This is the face with which a robot grips cartons from above, by suction. It is stuck under a 300 x 200 mm aluminium sheet with 10 mm corners.

The sheet has 34 small air orifices, on a grid of 7 by 5 at 40 x 38 mm about its middle, with the middle one missing. Each must serve its own patch of carton, so that an uncovered one doesn't rob the rest. The blower reaches 17 kPa below the air outside. Twelve screw heads, 5.5 mm across and 3 high, stand on the sheet at (±40, ±88.3), (±120, ±88.3) and (±133.3, ±38) mm; they must stay reachable and never touch a carton.

Cartons are dusty, slightly bowed, and weigh up to 15 kg, which with the robot's motion asks 177 N. The smallest is 195 x 200 mm and asks 59 N. Expect wear. 400 a year, plus spares.

Every orifice gets a cell of its own, and the walls between should be thin, since only open area pulls. Cells of 33 x 31 mm with 4 mm corners leave 7 mm walls, which still stand up when pressed. Together they have 34 x 1,009 mm² = 0.034 m², or 583 N at 17 kPa. Porous board will cost part of that, so I want this much in hand over 177 N.

A 195 x 200 mm carton, even badly placed, covers at least 15 cells. At full vacuum they would pull 257 N against the 59 asked, so the open cells may leak a good part of it away.

The outer cells reach just past the screw heads, so a driver gets in without the pad coming off. The rim is then 13.5 mm wide at the ends and 8.5 along the sides.

Closed-cell foam seals by itself. At 12 mm thick it can give 3.5 mm to follow a bowed lid, and the carton still clears the heads by 5.5 mm. One die cuts outline and cells together, which keeps spares cheap.

CAD program (CadQuery, mm):

```python
"""Foam pad."""

import cadquery as cq

PLATE = (300, 200, 17)
PLATE_CORNER = 10
FOAM_T = 12
CELL, CELL_PITCH, CELLS = (33, 31, 4), (40, 38), (7, 5)
CELL_SPOTS = tuple(
    (i * CELL_PITCH[0], j * CELL_PITCH[1])
    for i in range(-(CELLS[0] // 2), CELLS[0] // 2 + 1)
    for j in range(-(CELLS[1] // 2), CELLS[1] // 2 + 1)
    if (i, j) != (0, 0)
)  # none in the middle, where the sheet has no orifice


def make_foam_pad():
    """Wholly covered it holds 500 N on liner of 50 s Gurley, 390 N at 25 s and 345 N at 20 s. With only 15 cells covered it holds 165 to 125 N, with 10 cells 100 to 75 N."""
    cells = (
        cq.Workplane("XY")
        .pushPoints(CELL_SPOTS)
        .rect(*CELL[:2])
        .extrude(FOAM_T)
        .edges("|Z")
        .fillet(CELL[2])
    )
    return (
        cq.Workplane("XY")
        .rect(*PLATE[:2])
        .extrude(FOAM_T)
        .edges("|Z")
        .fillet(PLATE_CORNER)
        .cut(cells)
    )


result = make_foam_pad()
```
